- Lines the middle of a hollow reducer in a robot joint, so that cables don't touch turning parts or oil. Two per robot, 400 a year.
- Datum: top face of the deck above the reducer; depths run downward.
- Deck: a 70 mm H7 bore from 0 to 36 mm. The tube stands still in it, without other fixing.
- Gear: a lip seal for a 70 mm shaft turns round the tube at 43 to 53 mm depth, at up to 860 rpm. It keeps oil off the cables, and is already in place when the tube comes through.
- Reducer: its turning shaft has a 76 mm bore; a hole of 71 mm in its floor lies at 177 to 183 mm; it ends at 195 mm.
- Inside: a bundle of up to 28 mm that twists, and a plastic mouth bush at each end.
- Motor: it stands on the deck beside the tube, the flat side of its flange 40 mm from the tube's axis.

The seal and the 71 mm floor hole set the outside at 69.95 mm. A 62 mm bore leaves a 4 mm wall and ample room for the bundle and its bushes. The tube reaches 195 mm down, flush with the reducer's end.

It is turned from C45 tube, because this steel can be hardened locally. The lip rubs at π × 0.07 × 860 / 60 = 3.2 m/s, which would groove soft steel. A 24 mm band under it is therefore induction-hardened, then ground.

The top 37 mm is ground to 70.09 mm and pressed into the deck. A 78 mm collar, 3 mm thick, stops it at depth and clears the motor's flange by 1 mm. The foot tapers by 1.5 mm a side over 4.5 mm, so that it opens the seal's lip without cutting it.

The part in build123d (millimetres):

```python
"""Cable tube."""

from collections import namedtuple
from build123d import *

Motor = namedtuple("Motor", "square body cap_d long pilot circle screw shaft shaft_long key flange socket")
AXIS_MOTOR = Motor(190, 240, 170, 330, 180, 215, 12, 28, 62, 8, 16, 23)  # waist and elbow, IEC flange FF215
Drive = namedtuple("Drive", "motor module pinion gear wide hub deck carrier body pin_ring flange tall rim sink spigot case_circle case_screw carrier_circle carrier_screw input gear_circle gear_screw tube seal ratio")
MAIN = Drive(AXIS_MOTOR, 2.5, 23, 85, 24, 48, 70, 350, 356, 366, 420, 115, 95, 13, 10, 390, 12, 290, 16, 126, 108, 6, 70, (90, 10), 49)  # waist and elbow


def half_section(*points):
    """A turned outline of (radius, z) points, to revolve about Z."""
    with BuildSketch(Plane.XZ) as sketch:
        Polygon(*points, align=None)
    return sketch.sketch


CABLE_TUBE_BORE, CABLE_TUBE_LONG, CABLE_TUBE_COLLAR = MAIN.tube - 8, MAIN.deck + MAIN.tall + MAIN.spigot, (78, 3)
CABLE_TUBE_LANDS = [(MAIN.tube - 0.05, -CABLE_TUBE_LONG, -39), (MAIN.tube + 0.09, -37, 0)]  # for the seal, and pressed into the deck: across, from, to


def cable_tube_side(stock=0):
    (seal, foot, step), (seat, start, _) = [(d / 2 + stock, low, high) for d, low, high in CABLE_TUBE_LANDS]
    return [(seal - 1.5 - stock, foot), (seal, foot + 3 * (1.5 + stock)), (seal, step), (seat, start), (seat, 0), (CABLE_TUBE_COLLAR[0] / 2, 0)]


bore, (collar, top) = CABLE_TUBE_BORE / 2, CABLE_TUBE_COLLAR
with BuildPart() as tube:
    revolve(half_section(*cable_tube_side(), (collar / 2, top), (bore + 1.5, top), (bore, top - 1.5), (bore, 1.5 - CABLE_TUBE_LONG), (bore + 1.5, -CABLE_TUBE_LONG)), Axis.Z)

result = tube.part
```
